- Job: keep a robot vacuum's battery pack from rattling in its well.
- Datum: the flat inner face of the battery door, under the middle of the pack.
- The pack weighs 205 g and measures 69 × 38. It is four round cells side by side in two layers, so it touches along two lines, 9.5 either side of the middle.
- The pack's underside is 2.0 above the door, and its top already meets the roof of the well.
- Free area on the door: 74 × 39. The pack's lead loops past just outside one long edge of the pack.
- Knocks of about 10 g; 5 to 45 °C.
- The door comes off for battery changes, and the piece should stay on it.
- Needed: 60,000 a year.

A 2 mm gap with moulding tolerances on both sides calls for something soft, so this is a plain block cut from foam sheet and glued to the door.

It is 3 thick and is squeezed by 1, a third of its height. That holds the pack against the roof of the well and still leaves spring if the gap comes out a little larger.

At 60 × 28 it reaches 4.5 past both lines where the cells touch, and stays 5 inside the pack's long edges, away from the lead. A 10 g knock is 0.205 × 98 = 20 N, or 12 kPa over the whole pad. The cells bear on less than that area, so they sink in further at first. The corners are rounded 2 so that they don't peel.

The part in CadQuery (millimetres):

```python
"""Battery pad."""

import cadquery as cq

PAD_T = 3

result = (
    cq.Workplane("XY")
    .rect(60, 28)
    .extrude(PAD_T)
    .edges("|Z")
    .fillet(2)
)
```
